This cap closes the rod end of a 40 mm air cylinder. Datum: the shoulder it rests on, inside a 42 mm seat; "out" is away from the chamber.

- A circlip holds it 5.35 out; the clip's lugs reach in to 33.7 mm diameter. The O-ring is 39 × 1.5.
- The housing's face is 11 out, and a moving plate comes within 1 mm of it.
- A 12 mm rod passes through, in a 12 × 14 × 6 bush and a 12 × 20 × 8.5 seal with a 6 mm body, whose wiper faces out.
- A rubber pad, 35 × 4, carries the piston's stop. Its face must lie 7.5 in. Its bore is 18 for the first 1.1 mm, then 19.2. It may squeeze by 1 mm.

Loads: 10 bar and stops of 4.4 kN. We build 5,000 a year.

Everything here is round and concentric, so the cap is turned from 6061-T6, with the outside, bush seat and seal groove in one chucking, then anodised.

The 41.9 mm body is 5.35 mm thick up to the circlip. Its 39.6 mm groove leaves 1.2 mm for the 1.5 mm O-ring, a squeeze of 20 %. A 26 mm boss runs out flush with the housing's face and leaves the circlip's lugs free for pliers.

Air pushes the rod seal outwards. Its groove is therefore closed by a 2 mm collar with a 16 mm opening, which backs the seal's heel all round. The seal is folded in; the 14 mm bush passes straight through to its seat.

On the chamber side a 36 mm face stands 3.5 mm in, which puts the 4 mm pad at 7.5. The pad snaps over an 18 mm neck with a 19 mm barb. This spigot ends 2.1 mm below the pad's face, so a 1 mm squeeze never reaches metal.

The part in build123d (millimetres):

```python
"""Front cap."""

import math
from build123d import *

STROKE = 50
EDGE = 0.3  # broken edges and small lead-ins
LEAD_IN = 0.5
DRILL_POINT = 140
PISTON_Y = 68.5  # its front face when retracted
CORD_GROOVE = 2
CAP_D = 41.9
FRONT_CAP_L = 11
CAP_GROOVE_D = 39.6
CAP_LAND = 0.9
CAP_NOSE = 0.2  # lead-in, on the radius
CAP_BOSS_D = 26
PAD_SEAT_D = 36
NECK_D, NECK, BARB_D, BARB = 18, 1.1, 19, 0.8  # the pad snaps over this spigot, which ends 2.1 under its face
ROD_WAY_D = 12.5
BUSH_D = 14
BUSH_L = 6
SEAL_D = 20
SEAL_Y, SEAL_GROOVE = 3.6, 6.1  # its closed groove in the front cap
COLLAR_D, COLLAR = 16, 2  # the groove's outer wall backs the seal's heel all round against the air
CLIP_GROOVE = 1.85
CLIP_EDGE = 3.8
PAD_T = 4
FRONT_SHOULDER = FRONT_CAP_L
FRONT_PAD_SEAT = PISTON_Y - STROKE - PAD_T - FRONT_SHOULDER
CAP_BOSS = CLIP_EDGE + CLIP_GROOVE
SPIGOT = NECK + BARB
BUSH_Y = SEAL_Y + SEAL_GROOVE
DOWNWARD = (180, 0, 0)
UP = (Align.CENTER, Align.CENTER, Align.MIN)
DOWN = (Align.CENTER, Align.CENTER, Align.MAX)


def point_length(d):
    """How far a drill's point runs ahead of its full diameter."""
    return d / 2 / math.tan(math.radians(DRILL_POINT / 2))


def rim(part, d, z):
    """The circular edge of diameter d at height z."""
    return part.edges().filter_by(GeomType.CIRCLE).filter_by(lambda e: abs(2 * e.radius - d) < 1e-3 and abs(e.arc_center.Z - z) < 1e-3)


def hole_tool(*steps, pointed=False):
    """A stepped hole down from z = 0. Each step: diameter, depth from the face, chamfer at its mouth."""
    outline, top = [(0, 0)], 0
    for d, depth, mouth in steps:
        outline += [(d / 2 + mouth, -top), (d / 2, -top - mouth)] if mouth else [(d / 2, -top)]
        outline.append((d / 2, -depth))
        top = depth
    outline.append((0, -top - pointed * point_length(steps[-1][0])))
    with BuildPart(mode=Mode.PRIVATE) as tool:
        with BuildSketch(Plane.XZ):
            Polygon(*outline, align=None)
        revolve(axis=Axis.Z)
    return tool.part


def annulus(d, bore, z=0):
    with BuildSketch(Plane.XY.offset(z), mode=Mode.PRIVATE) as flat:
        Circle(d / 2)
        Circle(bore / 2, mode=Mode.SUBTRACT)
    return flat.sketch


def cap_blank(length, pad_seat, sink=0):
    """The cap before its bore is cut. z = 0 bears on the housing's shoulder, and +z points into the chamber; the boss ends sink under the housing's face."""
    with BuildPart(mode=Mode.PRIVATE) as cap:
        Cylinder(CAP_D / 2, length - CAP_BOSS, align=DOWN)
        chamfer(rim(cap, CAP_D, 0), LEAD_IN, CAP_NOSE, reference=cap.faces().filter_by(GeomType.CYLINDER)[0])
        extrude(annulus(CAP_D, CAP_GROOVE_D, -CAP_LAND), amount=-CORD_GROOVE, mode=Mode.SUBTRACT)
        Cylinder(CAP_BOSS_D / 2, length - sink, align=DOWN)
        Cylinder(PAD_SEAT_D / 2, pad_seat, align=UP)
        Cylinder(NECK_D / 2, pad_seat + SPIGOT, align=UP)
        with Locations((0, 0, pad_seat + NECK)):
            Cylinder(BARB_D / 2, BARB, align=UP)
        chamfer(rim(cap, CAP_BOSS_D, sink - length) + rim(cap, BARB_D, pad_seat + SPIGOT), LEAD_IN)
    return cap.part


with BuildPart() as cap:
    add(cap_blank(FRONT_CAP_L, FRONT_PAD_SEAT))
    with Locations(Location((0, 0, -FRONT_CAP_L), DOWNWARD)):
        add(hole_tool((SEAL_D, SEAL_Y - COLLAR, LEAD_IN), (COLLAR_D, SEAL_Y, LEAD_IN), (SEAL_D, BUSH_Y, 0), (BUSH_D, BUSH_Y + BUSH_L, EDGE),
                      (ROD_WAY_D, FRONT_CAP_L + FRONT_PAD_SEAT + SPIGOT, 0)), mode=Mode.SUBTRACT)

result = cap.part
```
